After a motor's coils are wound, each slot's mouth must be closed so that no turn can slip out toward the rotor. The mouth is 3.2 mm wide. Card lips line its two inner slopes, which rise outward at 15° from a radius of 40.3 mm at the mouth's edges to 41.4 mm, where the lined slot is 11.3 mm wide. The coils begin at a radius of 41.8 mm, measured 5 mm to either side of the slot's middle, and the card lining is 42 mm long. The closure goes in from the end, gets varnished, stands 120 °C and mustn't conduct; the yearly need is 120,000.

A constant section pushed in lengthwise suits a long strip that is simply cut to length. Phenolic laminate is pressed in sheets, so the strips are sawn from sheet and their bevels milled. It is stiff, insulating and cheap, but 120 °C is near its limit, so the supplier's grade has to be confirmed.

The section is 10 mm wide, which overlaps the 3.2 mm mouth by 3.4 mm on each side, with 2.5 mm of that bearing, and leaves 0.65 mm to each wall. Its bevels have the slopes' own 15°, so they lie flat on the card lips and don't cut them. Between the bevels is a flat sole 5 mm wide.

At 1.2 mm thick, its back lies at a radius of 41.75 mm, just under the coils. The length of 42 mm matches the lining, so the mouth is closed wherever there is card beneath it.

CAD program (CadQuery, mm):

```python
"""Slot wedge."""

import math
import cadquery as cq

SHEET = 0.5
SHEETS = 72
STACK = SHEET * SHEETS
SLOTS = 12
TOOTH_W = 10
TOOTH_ROOT = 52
SHOE_BACK = 41.3
SHOE_SLOPE = 30
SLOT_MOUTH = 3.2
LINER_T = 0.25
LINER_OVER = 3  # beyond each end of the stack: 3.25 of creepage from wire to iron
WEDGE_W, WEDGE_SOLE, WEDGE_T = 10, 5, 1.2


def lean(depth, angle):
    return depth * math.tan(math.radians(angle))


def slot_wall(inset=0.0):
    """Half a stator slot, about its middle on y: the mouth end of the shoe, the tooth's two corners, and the slot's deepest point."""
    half, slope = math.radians(180 / SLOTS), math.radians(SHOE_SLOPE)
    side, root = TOOTH_W / 2 + inset, TOOTH_ROOT - inset
    back = SHOE_BACK + inset * (1 - math.sin(slope)) / math.cos(slope)
    turn = lambda u, v: (v * math.sin(half) - u * math.cos(half), v * math.cos(half) + u * math.sin(half))
    corner = turn(side, back)
    mouth = (SLOT_MOUTH / 2, corner[1] - (corner[0] - SLOT_MOUTH / 2) * math.tan(slope - half))
    return [mouth, corner, turn(side, root), (0, root / math.cos(half))]


def wedge_outline():
    """A slot wedge's section: its bevels lie on the liner's lips."""
    (x, y), slope = slot_wall(LINER_T)[0], SHOE_SLOPE - 180 / SLOTS
    sole, edge = [(w / 2, y + lean(w / 2 - x, slope)) for w in (WEDGE_SOLE, WEDGE_W)]
    right = [sole, edge, (WEDGE_W / 2, sole[1] + WEDGE_T)]
    return right + [(-x, y) for x, y in right[::-1]]


wedge = cq.Workplane("XY").polyline(wedge_outline()).close().extrude(STACK + 2 * LINER_OVER)

result = wedge
```
